- Dry lower housing of an underwater spa robot.
- Datum: wheel axis at mid-width; u rearward, y sideways, w up, with u and w tilted 30° to the floor: u climbs to the rear, w leans forward.
- Cover: flat face at w 42, u -68.4 to 71.5, y ±90, with 18 screws of 2.9 mm and a rubber ring 1.9 wide, 2.7 high.
- Battery: 34 mm diameter, 143.6 long, lying across at u 11.4, w 2.7.
- Magnetic drives at u -29.2, w 11.8: inner magnets end at y ±72.8. Outer discs, 37.4 across, start at ±75.5 and push on a 5 x 20 pin with 25 N; the inner disc pushes back equally through a washer.
- Side plates at y ±76, screwed at (u, w) = (16.9, -2.8) and (-1.1, 26).
- Rear: plug 19.5 x 10.5 at y -31, w 16.5, on two 3 mm contacts 9 mm apart; start slider at y 0, 6 mm travel, under a bezel screwed at y ±14, w 22; two 4 mm light pipes at y 27 and 36, w 24.2.
- Belly: two 3 mm contacts at u -13, y ±14.
- 1.5 m of treated water, 40 °C.
- 30,000 a year.

The battery nearly fills the width between the side plates, so the side walls are only 2 mm thick. The belly has 2.8 mm. I mould the hull in PC-ABS, with the drives' pockets, bosses and rear niche in one piece, so that nothing needs sealing but the cover and the small inserts.

At each drive the wall thins to 1.3 mm to bring the magnets close, and the draft leaves 1.15 mm at the pocket's top edge. Taken as 1.15 mm all over, it sees 0.75 x 0.015 x (19.4/1.15)² = 3.2 MPa at 1.5 m. A stub 10 mm across in the middle holds the pin. The washer bears on the wall right behind it, so the two 25 N forces cancel.

The groove is 3.2 wide and 2 deep. It squeezes the ring by a quarter and leaves it room to spread. A keyed shroud takes the plug. Two ribs in the slider's channel seat its spring and stop it after 6 mm.

The part in build123d (millimetres):

```python
"""Hull."""

import math
from build123d import *

ON = "on"  # third word of a point that a smooth curve runs through; a number there rounds a corner
SIDES = (-1, 1)  # left, right
TILT = 30
DRAFT = 0.7
PILOT_D = 2.3
CLEAR_D = 3.3
BOSS_D = 6.6
WHEEL_R = 50
RING_TEETH = 80
PINION_TEETH = 17
PINION_TURN = 188
GEAR_OUT = 87.5
DISC_R = 18.7
STUB_R = 5
STUB_END = 84.5
WET_DISC = 75.5
THRUST_PIN = (5, 20)
THRUST_SEAT = 75.3
HULL_SCREWS = [(16, 56), (-14, 72)]
JOINT = 42
FLANGE_T = 3.5
CHASSIS_HALF = 90
CHASSIS_BACK = 71.5
CHASSIS_CORNER = 36
BULKHEAD = -70.7
HULL_HALF, HULL_FRONT, HULL_BACK_X, HULL_SLOPE, HULL_BELLY_R, HULL_WALL, HULL_SIDE = 75.8, -55, 28.5, 20, 22.8, 2.8, 2
FLANGE_SCREWS = [(-63, 16), (-63, 46), (-62.5, 72.5), (-40, 83.5), (-10, 83.5), (27, 83.5), (55, 74.5), (65, 46), (65, 15)]
GASKET_OFF = 2.6
GROOVE_W = 3.2
GROOVE_H = 2
GROOVE_LEDGE = 1.5
FLANGE_CORNER = 42
NICHE_U, NICHE_HALF, NICHE_TOP = 40, 44, 34.5
BATTERY = (11.4, 2.7)
BATTERY_R = 17
BATTERY_HALF = 71.8
BATTERY_PLAY = 0.4
POST_D = 3
SENSOR_U, SENSOR_Y, SENSOR_W, PORT_Y, PORT_PITCH, PORT_W = -13, 14, -11.5, -31, 9, 16.5
LAMP_Y = (27, 36)
LAMP_W = 24.2
SLIDER_W, SLIDER_TRAVEL, SLIDER_HALF, SLIDER_T, BEZEL_SCREW = (20.5, 32), 6, 6, 4.2, (14, 22)
SLIDER_SPRING = (0.35, 3.8, 9, 15, 11)
SPRING_GUIDE_Y, SPRING_GUIDE_T = SLIDER_SPRING[1] / 2 + 0.3, 1.6  # two ribs seat and guide the slider's spring, and stop the slider


def tan(degrees):
    return math.tan(math.radians(degrees))


def polar(r, degrees, centre=(0, 0)):
    return centre[0] + r * math.cos(math.radians(degrees)), centre[1] + r * math.sin(math.radians(degrees))


def tilted(x, z):
    """The u and w of a point given level with the floor: x rearward from the wheel axis, z up from the floor."""
    return polar(math.hypot(x, z - WHEEL_R), math.degrees(math.atan2(z - WHEEL_R, x)) - TILT)


def grown(points, by):
    """The points of a closed outline, moved outward."""
    flat = [Vector(*p[:2]) for p in points]
    hand = math.copysign(1, sum(a.cross(b).Z for a, b in zip(flat, flat[1:] + flat[:1])))
    out = []
    for k, p in enumerate(points):
        a, b = (flat[k] - flat[k - 1]).normalized(), (flat[(k + 1) % len(flat)] - flat[k]).normalized()
        normal = Vector(a.Y + b.Y, -a.X - b.X) * hand
        q = flat[k] + (normal.normalized() if ON in p else normal / (1 + a.dot(b))) * by
        rounding = p[2:] if len(p) < 3 or p[2] in (ON, 0) else [max(p[2] + by * math.copysign(1, a.cross(b).Z * hand), 0.3)]
        out.append((q.X, q.Y, *rounding))
    return out


def outline(points, grow=0.0):
    """A closed wire of lines, rounded corners and smooth curves."""
    points = grown(points, grow) if grow else points
    flat = [Vector(*p[:2]) for p in points]
    edges, run = [], []
    for k in range(len(points) + 1):
        p, here = points[k % len(points)], flat[k % len(points)]
        if ON in p:
            run.append(here)
            continue
        come = go = here
        if len(p) > 2 and p[2]:
            a, b = (flat[k - 1] - here).normalized(), (flat[(k + 1) % len(flat)] - here).normalized()
            half = math.radians(a.get_angle(b)) / 2
            come, go = (here + d * (p[2] / math.tan(half)) for d in (a, b))
            middle = here + (a + b).normalized() * (p[2] / math.sin(half) - p[2])
        if run:
            edges.append(Edge.make_spline([*run, come]) if len(run) > 1 else Edge.make_line(run[0], come))
        if come != go and k < len(points):
            edges.append(Edge.make_three_point_arc(come, middle, go))
        run = [go]
    return Wire(edges)


def prism(points, start, end, draft=0.0, grow=0.0, plane=Plane.XY):
    """An outline drawn at start and carried to end, narrowing by the draft."""
    first = plane.offset(start) * outline(points, grow)
    if not draft:
        return Solid.extrude(Face(first), plane.z_dir * (end - start))
    return Solid.make_loft([first, plane.offset(end) * outline(points, grow - abs(end - start) * tan(draft))], ruled=True)


def across(points, y0, y1, draft=0.0, grow=0.0):
    """A side outline carried from y0 to y1."""
    return prism(points, -y0, -y1, draft, grow, Plane.XZ)


def along(points, u0, u1, draft=0.0, grow=0.0):
    """An end outline, as y and w, carried from u0 to u1."""
    return prism(points, u0, u1, draft, grow, Plane.YZ)


def oblong(x0, x1, y0, y1, r=0):
    return [(x0, y0, r), (x1, y0, r), (x1, y1, r), (x0, y1, r)]


def peg(d, start, end, draft=DRAFT):
    """A round boss or core pin, d across at its start."""
    way = Vector(end) - Vector(start)
    seat = Plane(start, z_dir=way)
    return Solid.make_cone(d / 2, d / 2 - way.length * tan(draft), way.length, seat) if draft else Solid.make_cylinder(d / 2, way.length, seat)


def pilot(mouth, way, depth):
    """The cored hole for a thread-forming screw, with its lead-in."""
    profile = [(0, -0.5), (PILOT_D / 2 + 0.4, -0.5), (PILOT_D / 2 + 0.4, 0), (PILOT_D / 2, 0.5), (PILOT_D / 2 - depth * tan(0.55), depth), (0, depth)]
    return Plane(mouth, z_dir=way) * turned(profile)


def turned(profile):
    """A profile, as radius and height, revolved about z."""
    return Solid.revolve(Face(Plane.XZ * outline(profile)), 360, Axis.Z)


def pair(shape):
    """A feature and its image on the other side."""
    return [shape, shape.mirror(Plane.XZ)]


def one(shapes):
    """The result of a boolean as a single shape."""
    return Compound(list(shapes)) if isinstance(shapes, list) else shapes


def common(shape, *others):
    for other in others:
        shape = one(shape.intersect(other).solids())
    return shape


def less(shape, *others):
    return one(shape.cut(*others))


AXLE = (0, WHEEL_R)
PINION = polar((RING_TEETH - PINION_TEETH) / 2, PINION_TURN, AXLE)


def facing(point, way):
    return Plane(point, z_dir=way).location


def hull_plan():
    back = (HULL_BACK_X + JOINT * math.sin(math.radians(TILT))) / math.cos(math.radians(TILT))
    return [(HULL_FRONT, -HULL_HALF, 6), (back, -HULL_HALF, 24), (back, HULL_HALF, 24), (HULL_FRONT, HULL_HALF, 6)]


def flange_plan(corner=CHASSIS_CORNER):
    return [(BULKHEAD + 2.3, -CHASSIS_HALF, 2), (CHASSIS_BACK, -CHASSIS_HALF, corner), (CHASSIS_BACK, CHASSIS_HALF, corner), (BULKHEAD + 2.3, CHASSIS_HALF, 2)]


def hull_side(inset=0.0):
    """The hull's side outline: as it stands on the floor, the rear wall is upright and the belly rises to the rear from under the magnetic drives."""
    touch = polar(HULL_BELLY_R, HULL_SLOPE - 90, PINION)
    belly = lambda x: tilted(x, touch[1] + (x - touch[0]) * tan(HULL_SLOPE))
    (u0, w0), (u1, w1) = belly(-40), belly(HULL_BACK_X)
    nose = (HULL_FRONT + 0.7, w0 + (w1 - w0) * (HULL_FRONT + 0.7 - u0) / (u1 - u0))
    return across([(HULL_FRONT - 0.1, 60), (*nose, HULL_BELLY_R), (u1, w1, 10), (hull_plan()[1][0] + 18 * tan(TILT), 60)], -100, 100, grow=-inset)


def niche(grow=0.0):
    """The recess in the rear wall for the slider, the lamps and the charge port."""
    return along(oblong(-NICHE_HALF, NICHE_HALF, -20, NICHE_TOP, 0), NICHE_U, 90, -DRAFT) if not grow else prism(oblong(NICHE_U, 90, -NICHE_HALF - 0.2, NICHE_HALF + 0.2, 2), NICHE_TOP + grow, -20, -DRAFT, grow)


def hull_room(share=1.0):
    """The inside of the hull, or all that lies within that share of its walls."""
    return less(common(prism(hull_plan(), JOINT + 5, -30, 0.55, 0.1 - HULL_SIDE * share), hull_side(HULL_WALL * share)), niche(HULL_SIDE * share))


def gasket_ring(width, start, end, draft=0.0):
    return less(prism(hull_plan(), start, end, draft, GASKET_OFF + width / 2), prism(hull_plan(), start, end, -draft, GASKET_OFF - width / 2))


POSTS = [((SENSOR_U, side * SENSOR_Y, SENSOR_W), (0, 0, -1)) for side in SIDES] + [((NICHE_U + 3, PORT_Y + side * PORT_PITCH / 2, PORT_W), (1, 0, 0)) for side in SIDES]
LAMPS = [(NICHE_U + 2, y, LAMP_W) for y in LAMP_Y]

pinion_u, pinion_w = tilted(*PINION)
slider_low = SLIDER_W[0] - SLIDER_TRAVEL - 5
with BuildPart() as hull:
    add(common(prism(hull_plan(), JOINT - 1, -30, 0.55), hull_side()))
    add(niche(), mode=Mode.SUBTRACT)
    add(prism(flange_plan(FLANGE_CORNER), JOINT, JOINT - FLANGE_T, DRAFT))
    # at both ends a ledge under the groove ties the flange to the wall
    under_flange = JOINT - FLANGE_T, JOINT - FLANGE_T - GROOVE_LEDGE
    add(common(prism(hull_plan(), *under_flange, 2, GASKET_OFF + GROOVE_W / 2 + 0.2), prism(oblong(-80, 80, 2 - HULL_HALF, HULL_HALF - 2), *under_flange, 2)))
    # rear: keyed shroud of the charge port, lamp bosses, the slider's channel and the bosses for its bezel
    port = [(PORT_Y - 10, PORT_W - 5.5, 4), (PORT_Y + 10, PORT_W - 5.5, 4), (PORT_Y + 10, PORT_W + 5.5, 0.5), (PORT_Y - 10, PORT_W + 5.5, 0.5)]
    add(along(port, NICHE_U - 4, NICHE_U + 8, DRAFT, 1.7))
    add(along(port, NICHE_U + 0.6, NICHE_U + 9, -DRAFT), mode=Mode.SUBTRACT)
    add([peg(7, (NICHE_U - 1, y, w), (u, y, w)) for u, y, w in [*LAMPS, *(at for at, _ in POSTS[2:])]])
    channel = oblong(-SLIDER_HALF - 0.2, SLIDER_HALF + 0.2, slider_low, SLIDER_W[1])
    add(along(oblong(-SLIDER_HALF - 1.8, SLIDER_HALF + 1.8, slider_low - 1.6, NICHE_TOP + 1), NICHE_U - 4, NICHE_U + SLIDER_T + 0.3, DRAFT))
    guide = oblong(SPRING_GUIDE_Y, SPRING_GUIDE_Y + SPRING_GUIDE_T, 0, SLIDER_W[0] - SLIDER_TRAVEL)
    add(less(along(channel, NICHE_U, NICHE_U + 8, -0.55), *pair(along(guide, NICHE_U - 1, NICHE_U + SLIDER_T + 0.3, 0.55))), mode=Mode.SUBTRACT)
    add(pair(peg(BOSS_D, (NICHE_U - 1, *BEZEL_SCREW), (NICHE_U + 6, *BEZEL_SCREW))))
    add(pair(pilot((NICHE_U + 6, *BEZEL_SCREW), (-1, 0, 0), 6.6)), mode=Mode.SUBTRACT)
    # inside: cradles and end stops for the battery, bosses for the sensor posts
    cradle = less(prism(oblong(BATTERY[0] - 15, BATTERY[0] + 22, 42, 43.9), -30, BATTERY[1] - 2, 0.55), peg(2 * BATTERY_R + 0.1, (BATTERY[0], 40, BATTERY[1]), (BATTERY[0], 46, BATTERY[1]), 0))
    end_stop = prism(oblong(BATTERY[0] - 1, BATTERY[0] + 1, BATTERY_HALF + BATTERY_PLAY, HULL_HALF + 2), -30, BATTERY[1] + 6, 0.55, 0.2)
    wells = [peg(12.4, (u, y, -30), (u, y, w + 2)) for (u, y, w), _ in POSTS[:2]] + [peg(7, (u, y, w), (u, y, w + 6)) for (u, y, w), _ in POSTS[:2]]
    add(less(hull_room(), *pair(cradle), *pair(end_stop), *wells), mode=Mode.SUBTRACT)
    add(gasket_ring(GROOVE_W, JOINT + 0.5, JOINT - GROOVE_H, 2), mode=Mode.SUBTRACT)
    add([hole for at in FLANGE_SCREWS for hole in pair(peg(CLEAR_D + 0.1, (*at, JOINT + 1), (*at, JOINT - 5)))], mode=Mode.SUBTRACT)
    # sides: the thin wall of each coupling with the stub that holds the thrust pin, and the bosses for the side plates
    add(pair(peg(2 * DISC_R + 1.4, (pinion_u, HULL_HALF + 1, pinion_w), (pinion_u, WET_DISC - 0.6, pinion_w))), mode=Mode.SUBTRACT)
    pin = THRUST_PIN[0] / 2
    stub = turned([(0, WET_DISC - 1), (STUB_R, WET_DISC - 1), (STUB_R - 0.2, STUB_END, 0.4), (pin + 0.5, STUB_END), (pin + 0.12, STUB_END - 0.5), (pin + 0.03, THRUST_SEAT), (0, THRUST_SEAT)])
    add(pair(facing((pinion_u, 0, pinion_w), (0, 1, 0)) * stub))
    for u, w in (tilted(*at) for at in HULL_SCREWS):
        add(pair(peg(BOSS_D + 0.3, (u, HULL_HALF - 1, w), (u, GEAR_OUT - 1.5, w))))
        add(pair(pilot((u, GEAR_OUT - 1.5, w), (0, -1, 0), 9.4)), mode=Mode.SUBTRACT)
    # seats of the posts and light pipes
    add([peg(8.4, (u, y, -30), (u, y, w)) for (u, y, w), _ in POSTS[:2]], mode=Mode.SUBTRACT)
    add([peg(POST_D + 0.1, Vector(at) + Vector(way), Vector(at) - Vector(way) * 7, 0) for at, way in POSTS], mode=Mode.SUBTRACT)
    add([peg(4.1, (u + 1, y, w), (u - 6, y, w), 0) for u, y, w in LAMPS], mode=Mode.SUBTRACT)

result = hull.part
```
